A robotic mower has a control console that lifts out into the hand. This is its upper shell. In mm, x/y on its face, z up from the face.

- The lower shell's rim lies at z -10. The foam on it, 1.5 thick, is squeezed to 1 and so ends at z -9. Corners: 95/-53, 115/32, 55/54, -55/57, -113/32, -88/-73, -44/-71, -18/-53.
- Circuit board: top at z -8. Seven 2.9 mm screws come up through it at 94/-4, 47/44.6, -51/44.8, -84/10, -62/-61, -32/-47, 73/-42.
- Display: 84 x 57, at 15/0.
- Keys: 43 round at -60/-31; 22 x 26 at -46/13; 20 x 20 at 74/16; 15 x 16 at 82/-26. Their mat is stuck on under the face with adhesive film, its top at z -2.5.
- A stuck-on fascia, 1 thick, stands 0.2 proud: 66/-41, 72/-2, 86/1, 93/30, 36/44, -20/47, -67/38, -61/-4, -37/-12, -35/-41.
- Behind a window in it, a 0.3 rain-sensing foil, x ±55.5, y 29.5 to 43 (its top edge falls to about 37.5 at both ends), with a tail at 0/42.2.
- Sun, rain, drops; 20,000 a year.

It lies face up in the sun all season, so I choose ASA, moulded as a shallow tray 9 mm high. The wall is 2.5 mm, which puts the underside of the face just where the key mat lies. The upper edge is rounded by 4 mm for the hand.

Water is the main worry on an open face. The fascia lies in a recess 0.8 deep with 0.2 mm round it, and the foil in a shallower step below that, so the bonded fascia laps over the foil's edge. The display's opening clears its glass by 0.3 a side, and the fascia, bonded to the glass, seals it. Each key has 0.4 mm round it, with the mat closing the gap from inside.

Seven bosses hang down to the board. The screws enter them from below, so no hole pierces the face. They clamp board and lower shell together, and being spread round the edge they squeeze the foam evenly. A small slot lets the foil's tail through to the board.

The part in CadQuery (millimetres):

```python
"""Console top."""

import math
import cadquery as cq

SMALL_PILOT = 2.3
SMALL_BOSS = 6
BOARD_T = 1.6
CONSOLE = [(95, -53, 15), (115, 32, 17), (55, 54, 200), (-55, 57, 200), (-113, 32, 20), (-88, -73, 32), (-44, -71, 30), (-18, -53, 30)]
CONSOLE_WALL = 2.5
CONSOLE_SPLIT = -10
FASCIA = [(66, -41, 3), (72, -2, 3), (86, 1, 3), (93, 30, 4), (36, 44, 150), (-20, 47, 150), (-67, 38, 5), (-61, -4, 3), (-37, -12, 18), (-35, -41, 3)]
FASCIA_T, DISPLAY_AT, DISPLAY = 1, (15, 0), (80, 53)
RAIN_FIELD = [(54, 31, 1.5), (54, 36, 1.5), (24, 41.5, 120), (-24, 41.5, 120), (-54, 36.5, 1.5), (-54, 31, 1.5)]  # the rain sensor lies in the open, on the console's slope
RAIN_T, RAIN_LAP, RAIN_TAIL_AT, RAIN_TAIL_W, RAIN_PINS = 0.3, 1.5, (0, 42.2), 6, 2.5
PAD_AT, PAD_D = (-60, -31), 43
KEYS = [(-46, 13, 22, 26), (74, 16, 20, 20), (82, -26, 15, 16)]  # confirm, back, mow: x, y, width, length
CONSOLE_BOARD_Z = -9.6
CONSOLE_SCREWS = [(94, -4), (47, 44.6), (-51, 44.8), (-84, 10), (-62, -61), (-32, -47), (73, -42)]  # all round the gasket
GASKET_T = 1


def tan(degrees):
    return math.tan(math.radians(degrees))


def stretches(corners, grow=0.0):
    """The arcs and lines of an anticlockwise outline (x, y, corner radius), grown outward by grow; each as its points."""
    arcs = []
    for before, (x, y, r), after in zip([corners[-1], *corners], corners, [*corners[1:], corners[0]]):
        here = cq.Vector(x, y)
        a, b = (here - cq.Vector(*before[:2])).normalized(), (cq.Vector(*after[:2]) - here).normalized()
        turn = math.atan2(a.cross(b).z, a.dot(b))
        side = math.copysign(1, turn)
        out = [cq.Vector(v.y, -v.x) for v in (a, (a + b).normalized(), b)]
        radius = max(r + side * grow, 0.3)
        centre = here + out[1] * ((grow - side * radius) / math.cos(turn / 2))
        arcs.append([centre + v * (side * radius) for v in out])
    return [part for arc, following in zip(arcs, [*arcs[1:], arcs[0]]) for part in (arc, [arc[-1], following[0]])]


def outline(corners, z=0.0, grow=0.0):
    lifted = [[p + cq.Vector(0, 0, z) for p in part] for part in stretches(corners, grow)]
    return cq.Wire.assembleEdges([cq.Edge.makeThreePointArc(*p) if len(p) == 3 else cq.Edge.makeLine(*p) for p in lifted])


def oblong(length, width, r, at=(0, 0)):
    return [(at[0] + i * length / 2, at[1] + j * width / 2, r) for i, j in ((1, -1), (1, 1), (-1, 1), (-1, -1))]


def prism(corners, z0, z1, draft=1.0, grow=0.0):
    """The outline at z0, drawn to z1 with its sides leaning in by the draft."""
    wires = [outline(corners, z0, grow), outline(corners, z1, grow - abs(z1 - z0) * tan(draft))]
    return cq.Workplane(obj=cq.Solid.makeLoft(wires, True))


def peg(at, z0, z1, d, draft=1.0):
    """A round boss or core pin, d across at z0, that narrows toward z1."""
    base, way, high = cq.Vector(at[0], at[1], z0), cq.Vector(0, 0, z1 - z0), abs(z1 - z0)
    if draft:
        return cq.Workplane(obj=cq.Solid.makeCone(d / 2, d / 2 - high * tan(draft), high, base, way))
    return cq.Workplane(obj=cq.Solid.makeCylinder(d / 2, high, base, way))


CONSOLE_BOARD_TOP = CONSOLE_BOARD_Z + BOARD_T
DISPLAY_LAP = 2  # the fascia is bonded to the display's glass over this width
RAIN_Z = 0.2 - FASCIA_T - RAIN_T


def key_shapes(z0, z1, grow, draft=0.0):
    return [peg(PAD_AT, z0, z1, PAD_D + 2 * grow, draft), *[prism(oblong(w, l, 4.5, (x, y)), z0, z1, draft, grow) for x, y, w, l in KEYS]]


cavity = prism(CONSOLE, CONSOLE_SPLIT, -CONSOLE_WALL, 3, grow=-CONSOLE_WALL).faces(">Z").edges().fillet(1.5)
shell = prism(CONSOLE, CONSOLE_SPLIT + GASKET_T, 0, 3).faces(">Z").edges().fillet(4).cut(cavity)

for p in CONSOLE_SCREWS:
    shell = shell.union(peg(p, -1.5, CONSOLE_BOARD_TOP, SMALL_BOSS + 0.2))

openings = [
    prism(FASCIA, 1, -FASCIA_T + 0.2, 0, grow=0.2),
    prism(oblong(*DISPLAY, 1, DISPLAY_AT), -5, 1, 0, grow=DISPLAY_LAP + 0.3),
    *key_shapes(-4, 1, 0.4),
    *[peg(p, CONSOLE_SPLIT, -1.3, SMALL_PILOT + 0.1, 0.5) for p in CONSOLE_SCREWS],
    prism(RAIN_FIELD, 1, RAIN_Z, 0, RAIN_LAP + 0.15),
    prism(oblong(RAIN_TAIL_W + 2, RAIN_PINS + 0.6, 0.5, RAIN_TAIL_AT), -5, 1, 0),
]
for opening in openings:
    shell = shell.cut(opening)

result = shell
```
